A light paddle on a small robot frees jammed pom-poms. It hangs on two parallel axles, and a micro servo off to one side, at a slant, swings it through 155°. Design the arm between them; one is needed a year.

Datum: midway between the axles, at the face of the bushes behind the paddle; Z along the axles, away from the paddle.
- Axles at (0, 16) and (0, −16): crosses 4.8 mm over the arms, ribs 1.8 mm wide along X and Y, reaching Z 11.
- Servo horn: face centre at (−52.4, −7.4, −29.9), facing (0.81, −0.57, 0.15). Its arm points along (0.09, 0.36, 0.93), is 7 mm wide and 2 mm thick, and has M2 threads 8 and 13 mm out. Its centre screw's head is 3.8 mm across.
- Servo stall: 0.08 N·m.

The horn's face and the crank's plane meet at 81°, which one skew fold would make in sheet. But 2 mm sheet would grip the axles over 2 mm only, where a printed crank grips them over 7.8 mm. A one-off print in ABS makes both faces at once: the crank lies flat on the bed, its paddle side up, and the foot rises from it 22° off upright, without supports.

The crank is a bar 7.4 mm wide and 7.8 mm thick. Both cross holes are broached after printing, so the paddle cannot rock on its axles. From the axle at (0, −16) the bar runs through a kinked path, with two plain round holes in it, to the end of the foot.

The foot lies on the horn, 8 mm wide and 4 mm thick, and reaches 34 mm along it to meet the crank. M2×6 screws pass its 4 mm and fill the horn's 2 mm of thread. A 4.4 mm hole clears the centre screw. At stall, 80 N·mm on a lever of 36 mm is 2.2 N on the paddle's middle. At the outer screw this bends the foot both ways: 70 N·mm on 42 mm³ across its width and 76 N·mm on 15 mm³ across its thickness, together 7 MPa. The foot's layers lie across its length, where printed ABS bears some 15 MPa, so it holds.

The model, in build123d:

```python
"""Paddle hub. A cranked arm that carries the paddle's two axles; its foot is screwed to the micro servo's horn.

The brief's datum, at the bushes' face, lies at z = 15.9 here; x and y are the same.
"""

import math
from build123d import *

PITCH = 8
BEAM_W, BEAM_T = 7.4, 7.8
HOLE = 4.9
CROSS, CROSS_RIB = 4.8, 1.8
PLATE_T = 3.2
STUD_H = 1.7
GRIP = 0.07
M2_CLEAR = 2.4
MICRO_HORN_TOP = 15
MICRO_HORN_HOLES = (8, 13)
MICRO_HORN_HEAD = 3.8
SCOOP_AT, SCOOP_TILT = (-151, 10, 191.5), 27
PADDLE_AT, PADDLE_YAW, PADDLE_LEAN, PADDLE_TURN = (-2, 55, 151), -7, 3, 4
PADDLE_SHAFT = 2 * PITCH
PADDLE_HUB_AT = 2 * PLATE_T + STUD_H + BEAM_T
PADDLE_EYES, PADDLE_CRANK = [(-12, -28), (-18, -23)], [(-17, -11), (-31, -2)]  # the hub's two round holes, and its way on to the foot
PADDLE_FOOT, PADDLE_FOOT_TURN = (34, 8, 4), 52
SEAT_AT, SEAT_TURN, SEAT_DIP, SEAT_OUTPUT = (81, 33.5), 12, 25, 15.5  # the fold of the sheet tab that holds the servo, and the servo's output down the tab's slope


def xy(place):
    return place.position.X, place.position.Y


SCOOP = Pos(SCOOP_AT) * Rot(0, SCOOP_TILT, 0)
PADDLE = Pos(PADDLE_AT) * Rot(0, 0, PADDLE_YAW) * Rot(-90 - PADDLE_LEAN, 0, 0) * Rot(0, 0, -PADDLE_TURN)  # x to the rear, y down, z to its back
SEAT_FOLD = Pos(*SEAT_AT, BEAM_T / 2) * Rot(0, 0, SEAT_TURN)
MICRO = SCOOP * SEAT_FOLD * Rot(0, SEAT_DIP, 0) * Pos(SEAT_OUTPUT, 0) * Rot(0, 0, 180)
MICRO_HORN = MICRO * Rot(0, 0, PADDLE_FOOT_TURN - 180)


def cross(size=CROSS, rib=CROSS_RIB):
    """Section of a Technic cross axle."""
    with BuildSketch() as section:
        Rectangle(size, rib)
        Rectangle(rib, size)
    return section.sketch


def bar(points, width):
    """A round-ended bar along the points."""
    with BuildSketch() as outline:
        for a, b in zip(points, points[1:]):
            run = Vector(b) - Vector(a)
            with Locations(Vector(a) + run / 2):
                SlotCenterToCenter(run.length, width, rotation=math.degrees(math.atan2(run.Y, run.X)))
    return outline.sketch


def cross_hole():
    with BuildPart() as hole:
        extrude(cross(CROSS - GRIP, CROSS_RIB - GRIP), amount=BEAM_T / 2, both=True)
    return hole.part


(length, width, thick), horn = PADDLE_FOOT, PADDLE.inverse() * MICRO_HORN * Pos(0, 0, MICRO_HORN_TOP)
crank = bar([(0, PADDLE_SHAFT), (0, -PADDLE_SHAFT), *PADDLE_EYES, *PADDLE_CRANK, xy(horn * Pos(length, 0, thick / 2))], BEAM_W)
foot, key_hole, middle = bar([(0, 0), (length, 0)], width), cross_hole(), PADDLE_HUB_AT + BEAM_T / 2
with BuildPart() as hub:
    extrude(Pos(0, 0, middle) * crank, amount=BEAM_T / 2, both=True)
    add([Pos(0, k * PADDLE_SHAFT, middle) * key_hole for k in (-1, 1)], mode=Mode.SUBTRACT)
    with Locations(*[(*p, middle) for p in PADDLE_EYES]):
        Cylinder(HOLE / 2, BEAM_T, mode=Mode.SUBTRACT)
    with BuildSketch(Plane(horn)):
        add(foot)
        Circle(MICRO_HORN_HEAD / 2 + 0.3, mode=Mode.SUBTRACT)
        with Locations(*[(x, 0) for x in MICRO_HORN_HOLES]):
            Circle(M2_CLEAR / 2, mode=Mode.SUBTRACT)
    extrude(amount=thick)

result = hub.part
```
